- Purpose: when a strut's lock sleeve is slid away, this spring lifts a small threaded jaw out of the rod's thread.
- Datum: the rod's axis. Distances are radial.
- It lies in a keyway of the nut: 1.5 mm wide, 13.5 mm long with round ends, floor at 3.5 mm.
- It pushes on the floor of a 1.5 mm wide groove in the jaw, midway along the keyway. That floor is at 3.75 mm when the jaw is shut and 4.625 mm when open.
- The jaw weighs under a gram and slides dry. Some push must remain at the open end.
- It stays compressed for months and must not set.
- Sweat and wipes reach it.
- 4,800 a year.

Only 0.25 mm is free under the shut jaw, which rules out a coil. A bowed leaf fits: 0.15 mm thick, with 0.1 mm of bow left when the jaw is shut. It is 1.4 mm wide and 12 mm long, so it can lengthen in its keyway as it flattens.

The leaf is bent to a free bow of 1.2 mm. Shut, it is pressed in by 1.1 mm and pushes with 48EI × 1.1 / 12³ = 2.3 N. At the open end 0.2 mm of deflection is left, for about 0.5 N, still ample for so light a jaw.

The bending strain when shut is 6 × 0.15 × 1.1 / 12² = 0.7%. Soft stainless would stay bent at that, so it is hard-rolled 301 spring wire, passivated. One even bow, the same from either end, makes it a single forming step from flat wire.

CAD program (CadQuery, mm):

```python
"""Jaw spring. The leaf as the shut jaw holds it, nearly flat: its ends lie on x = 0, the keyway's floor, 3.5 mm from the rod's axis, and its crown points to +x, away from the rod."""

import cadquery as cq

LEAF_W = 1.4
LEAF_T = 0.15
LEAF_L = 12
LEAF_RISE = 0.1

bow = (
    cq.Workplane("XZ")
    .moveTo(LEAF_T / 2, -LEAF_L / 2)
    .threePointArc((LEAF_T / 2 + LEAF_RISE, 0), (LEAF_T / 2, LEAF_L / 2))
)
spring = (
    cq.Workplane(
        cq.Plane(
            origin=(LEAF_T / 2, 0, -LEAF_L / 2),
            xDir=(0, 1, 0),
            normal=bow.val().tangentAt(0),
        )
    )
    .rect(LEAF_W, LEAF_T)
    .sweep(bow)
)

result = spring
```
